A drone's spray lance splits in two for transport, and this is the front half's plug. Measure from the rear half's front face, forward positive.

Behind that face is a 14 mm bore, 17 mm deep, flared at its mouth. An 11 x 1.5 mm O-ring must seal in it at 60 bar. A hand nut pulls the plug home. It is 22.4 mm wide inside, but only 20.4 mm through the M22 x 1.5 thread behind that, which must pass over the plug's collar; its shoulder presses at +4 mm on whatever lies outside its 17.5 mm hole, and it ends at +8. The nut goes on from the front before the tube does. The front tube starts at +22: 16 mm outside, 13 mm bore, tapped M14 x 1 for 15 mm, sealed with thread compound.

The tube's weight bends the joint with 4.5 N m in a hard landing. Before tightening, the user turns the tube to set the spray upright. 100 a year.

Apart from two spanner flats it is round about one axis, so it is turned from 6061 bar, the alloy of the tube it screws into.

The plug is 13.92 mm across and 16 mm long, a running fit that also takes the bending. The O-ring's groove is 11.6 mm in diameter and 2.1 wide. In the 14 mm bore that leaves 1.2 mm for a 1.5 mm cord, about 18% squeeze once the ring is stretched, and the tube can still be turned by hand.

Water pushes the joint apart with 6 x 154 mm² = 920 N. A collar of 19.8 mm, 4 mm thick, takes that under the nut's shoulder at about 14 MPa. The 17 mm neck ahead of it lets the nut slide on. Its flats, 15 mm across, start at +12, where a spanner clears the nut.

In the tube a plain pilot follows the thread and gives the compound more length. A 6 mm way runs through.

CAD program (FreeCAD, mm):

```python
"""Coupling spigot. z runs forward; the rear half's front face lies at z = 28."""

import FreeCAD as App
import Part
from FreeCAD import Vector

PITCH = {3: 0.5, 4: 0.7, 5: 0.8, 6: 1, 10: 1, 14: 1, 18: 1, 20: 1.5, 22: 1.5}  # ISO metric; fine from M10 up
LEAD_IN = 0.5
LANCE_WAY = 6
FRONT_THREAD = 14
STUB_L = 22
STUB_THREAD = 13
STUB_PLAY = 0.15  # round the pilot
RELIEF_W = 2  # behind a thread of pitch 1
RELIEF_DEPTH = 0.8
JOINER_L = 50  # the whole coupling, where the front tube comes off by hand for transport and its fan is turned upright
UNION = (22, 14)  # pressure washer coupling M22 x 1.5 with a 14 mm spigot
UNION_Z = (12, 15, 28, 32)  # the plug's tip, the start of the rear half's thread, the rear half's front face, the collar's front
UNION_COLLAR = 19.8
UNION_GROOVE = (11.6, 16, 18.1)  # for an O-ring 11 x 1.5
FERRULE_D = 17
FERRULE_AF = 15  # across the neck's flats
SPIGOT_FLATS = 10


def stub(d, shoulder=0, way=-1):
    """A fitting's end in a lance tube, from its tip to its shoulder: pilot, thread and relief."""
    pilot, relief = (d - PITCH[d]) / 2 - STUB_PLAY, d / 2 - RELIEF_DEPTH
    return [(r, shoulder + way * z) for r, z in ((pilot - LEAD_IN, STUB_L), (pilot, STUB_L - 1), (pilot, STUB_THREAD + 0.7), (d / 2, STUB_THREAD), (d / 2, RELIEF_W), (relief, RELIEF_W), (relief, 0))]


SPIGOT_R = UNION[1] / 2 - 0.04
SPIGOT = [(SPIGOT_R - LEAD_IN, UNION_Z[0]), (SPIGOT_R, UNION_Z[0] + 1), (SPIGOT_R, UNION_Z[2]), (UNION_COLLAR / 2, UNION_Z[2]), (UNION_COLLAR / 2, UNION_Z[3]), (FERRULE_D / 2, UNION_Z[3]),
          (FERRULE_D / 2, JOINER_L), *stub(FRONT_THREAD, JOINER_L, 1)[::-1]]


def spin(profile):
    """Revolves (radius, height) about the z axis."""
    points = [Vector(r, 0, z) for r, z in profile]
    face = Part.Face(Part.makePolygon(points + points[:1]))
    return face.revolve(Vector(0, 0, 0), Vector(0, 0, 1), 360)


def bored(profile, bore=0):
    return [(bore / 2, profile[0][1]), *profile, (bore / 2, profile[-1][1])]


def slab(x, y, z):
    """A block between the given limits."""
    return Part.makeBox(abs(x[1] - x[0]), abs(y[1] - y[0]), abs(z[1] - z[0]), Vector(min(x), min(y), min(z)))


def both(size):
    return -size / 2, size / 2


def flats(across, z):
    """Two spanner flats between two heights."""
    return [slab((side * across / 2, side * across), both(2 * across), z) for side in (-1, 1)]


d, back, front = UNION_GROOVE
spigot = spin(bored(SPIGOT, LANCE_WAY))
spigot = spigot.cut(spin(bored([(UNION[1], back), (UNION[1], front)], d)))
for block in flats(FERRULE_AF, (JOINER_L - SPIGOT_FLATS, JOINER_L)):
    spigot = spigot.cut(block)

result = spigot.removeSplitter()
Part.show(result)
```
